Two pivots in a wood stove should share one fastener. The stove is built 3,000 times a year, so 6,000 are needed.

Heights are from the face that each pivot is screwed down to.

- Pivot A: an air lever 4 mm thick with an 8.4 mm hole. It must stay where it is left, braked by a curved washer of 0.5 mm strip that stands 1.7 mm high when free. The M6 thread below is 11 mm deep.
- Pivot B: a shutter 2.5 mm thick with an 8.2 mm hole, under a plain 1.6 mm washer. A weak bimetal coil turns it, so it must swing freely. The M6 thread runs right through 11 mm of iron.
- The pivot must be tightened fully without clamping either part.
- A hand pushing the lever against its stops loads pivot A sideways with about 340 N.
- Both places are warm and dry, and zinc is not wanted near the fire.

Tightening fully without clamping calls for a shoulder that seats on the casting, and one shoulder length has to suit both pivots. At 4.75 mm it leaves 0.75 mm over the lever. That squeezes the curved washer from 1.7 mm, which brakes the lever without flattening the washer. Over the shutter and its plain washer the same shoulder leaves 0.65 mm of play, so the coil can turn it.

The shoulder is 7.9 mm across, loose in both holes. Below it is an M6 thread, 9 mm long, that bottoms in neither hole. Its first 2 mm are relieved to 4.6 mm, so that the shoulder seats flat. The 340 N side load shears that neck at 340 / 16.6 = 20 MPa.

I turn it from 13 mm hexagon bar in free-cutting steel, which leaves a 5 mm head for an ordinary spanner, and blacken it.

The part in CadQuery (millimetres):

```python
"""Lever bolt."""

import math

import cadquery as cq

LEVER_T = 4
SHOULDER_D, SHOULDER_L, PIVOT_THREAD, PIVOT_HEAD, PIVOT_FLATS = 7.9, LEVER_T + 0.75, 9, 5, 13


def make_lever_bolt():
    """Its shoulder squeezes the curved washer (form A, 0.5 thick) from 1.7 to 0.75, which brakes the lever; a second carries the shutter"""
    head = (
        cq.Workplane("XY", origin=(0, 0, SHOULDER_L))
        .polygon(6, PIVOT_FLATS / math.cos(math.pi / 6))
        .extrude(PIVOT_HEAD)
    )
    return (
        cq.Workplane("XY", origin=(0, 0, -PIVOT_THREAD))
        .circle(3)
        .extrude(PIVOT_THREAD - 2)
        .edges("<Z")
        .chamfer(0.7)
        .faces(">Z")
        .workplane()
        .circle(2.3)
        .extrude(2)
        .faces(">Z")
        .workplane()
        .circle(SHOULDER_D / 2)
        .extrude(SHOULDER_L)
        .union(head)
    )


result = make_lever_bolt()
```
